400 a year are needed of the part that carries a conveyor's tail drum on its bearings, one at each end. The drum is a steel tube of S235, bored to 75 mm for 20 mm at its ends, where only 2 mm of wall remains. A 6203 bearing (17 x 40 x 12) has to sit flush with the drum's end; its inner ring is 24.4 mm outside and stands still on the axle, which behind the bearing is 20 mm thick. The drive can pull the belt with 600 N, so allow 1.2 kN on the drum, half of it at each end. The drum turns about once a second.

Bearing seat and outside must run true to each other, so this is a ring turned from 6061 bar. At 600 N the load is small for aluminium.

The outside is 75.05 mm, a press fit of 0.05 mm in the drum, helped by retaining compound. Were the hub rigid, the thin steel wall would be stretched to 0.05 / 75 x 210,000 = 140 N/mm², or 0.6 of its yield. A tighter fit would go past that, so the compound supplies the rest of the grip.

The hub is 20 mm long, as deep as the bore. The bearing's seat takes the outer 12 mm and is 39.99 mm, a light press. The inner 8 mm form a shoulder for the outer ring. Its 26.3 mm bore clears the standing inner ring by about 1 mm all round, and the axle by 3 mm. Chamfers of 0.5 mm lead both presses in.

CAD program (build123d, mm):

```python
"""Idler hub. Pressed into the shell, 0.05 tight and with retaining compound; more would stretch the shell past 0.6 of its yield."""

from build123d import *

TIGHT = 0.01
LEAD = 0.5  # lead-in chamfers
DRUM_D = 80
IDLER_WALL = 3
HUB_W = 20


def section(*corners):
    """Half the section of a turned piece, through corners (diameter, z), or (diameter, z, chamfer); a negative chamfer is a radius."""
    with BuildSketch(Plane.XZ) as half:
        with BuildLine():
            Polyline([(c[0] / 2, c[1]) for c in corners], close=True)
        make_face()
        for d, z, size in (c for c in corners if len(c) == 3):
            corner = half.vertices().sort_by_distance((d / 2, z, 0))[0]
            chamfer(corner, size) if size > 0 else fillet(corner, -size)
    return half.sketch


def turn(*corners, mode=Mode.ADD):
    revolve(section(*corners), Axis.Z, mode=mode)


IDLER_BEARING = (17, 24.4, 24.9, 40, 12)  # 6203

outside, (_, _, shoulder, seat, width) = DRUM_D - 2 * IDLER_WALL + 1.05, IDLER_BEARING
with BuildPart() as hub:
    turn((shoulder + 1.4, -HUB_W), (outside, -HUB_W, LEAD), (outside, 0, LEAD), (seat - TIGHT, 0, LEAD), (seat - TIGHT, -width), (shoulder + 1.4, -width))

result = hub.part
```
